This piece holds a flame detector and lets it be dipped towards the floor, from level to 45 degrees.

It stands on a level aluminium seat 36 mm wide, on one M8 bolt whose centre is the datum. The detector hangs on a level cross axis 95 mm above the seat, between two M6 screws. Its side bosses are 92 mm apart over their faces.

The detector is a round body of 82 mm, with a hood of 92 mm that reaches 82 mm ahead of the axis and has a 3 mm chamfer. A cable gland, 16 mm across, sticks out on one side, 42 mm ahead of the axis, and passes the holder as the detector dips.

Weight 1.4 kg; a hand may pull sideways on the axis with 100 N. It is hosed down regularly. 600 a year.

Stainless steel 304 needs no coating that the screws would scrape as the detector is re-aimed. One laser-cut strip, 40 x 3 mm, is bent into a deep U of 92 mm inside.

The gland limits the width. At 45 degrees its near side is 42 × 0.707 − 8 = 21.7 mm ahead of the axis, and the cheek ends at 20. At the same dip the hood's lowest edge is (82 + 43) × 0.707 = 88 mm below the axis, so it clears the seat by over 6 mm.

A sideways pull of 100 N makes 9.5 N m at the foot, half on each side of the bolt. Beside the 9 mm hole the modulus is 31 × 9 / 6 = 46 mm³, which gives about 102 MPa, well under yield.

The cheeks go 12 mm above the axis and have corners of 12 mm radius. The bends have an inside radius of 3 mm, and the deep U takes a gooseneck punch.

The part in OpenSCAD (millimetres):

```openscad
// Yoke.

$fn = 96;

YOKE_W = 40;
YOKE_T = 3;
YOKE_GAP = 92;
YOKE_H = 95;
YOKE_END = 12;  // with its screws slack, a detector dips 45 degrees towards the floor
CLEAR_6 = 6.6;
CLEAR_8 = 9;
EPS = 0.1;

YOKE_TOP = YOKE_H + YOKE_END;
BEND_R = YOKE_T;  // inside radius of the bends


// A U-shaped area with its lower corners rounded about the bend centres.
module bend_area(radius, top) {
    y = YOKE_GAP / 2 - BEND_R;
    z = YOKE_T + BEND_R;
    hull() {
        for (side = [-1, 1])
            translate([side * y, z]) circle(r = radius);
        translate([-y - radius, z]) square([2 * (y + radius), top - z]);
    }
}


// A strip bent to a U, open at the top.
module bent_strip(width) {
    rotate([90, 0, 90])
        linear_extrude(height = width, center = true)
            difference() {
                bend_area(BEND_R + YOKE_T, YOKE_TOP + EPS);
                bend_area(BEND_R, YOKE_TOP + 2 * EPS);
            }
}


// The yoke seen from its side, with rounded ends.
module side_outline() {
    hull() {
        translate([-YOKE_W / 2, -EPS]) square([YOKE_W, YOKE_H + EPS]);
        for (side = [-1, 1])
            translate([side * (YOKE_W / 2 - YOKE_END), YOKE_TOP - YOKE_END])
                circle(r = YOKE_END);
    }
}


difference() {
    intersection() {
        bent_strip(YOKE_W + 2 * EPS);
        rotate([90, 0, 0])
            linear_extrude(height = YOKE_GAP + 2 * YOKE_T + 2 * EPS, center = true)
                side_outline();
    }
    translate([0, 0, -EPS])
        cylinder(d = CLEAR_8, h = YOKE_T + 2 * EPS);
    translate([0, 0, YOKE_H])
        rotate([90, 0, 0])
            cylinder(d = CLEAR_6, h = YOKE_GAP + 2 * YOKE_T + 2 * EPS, center = true);
}
```
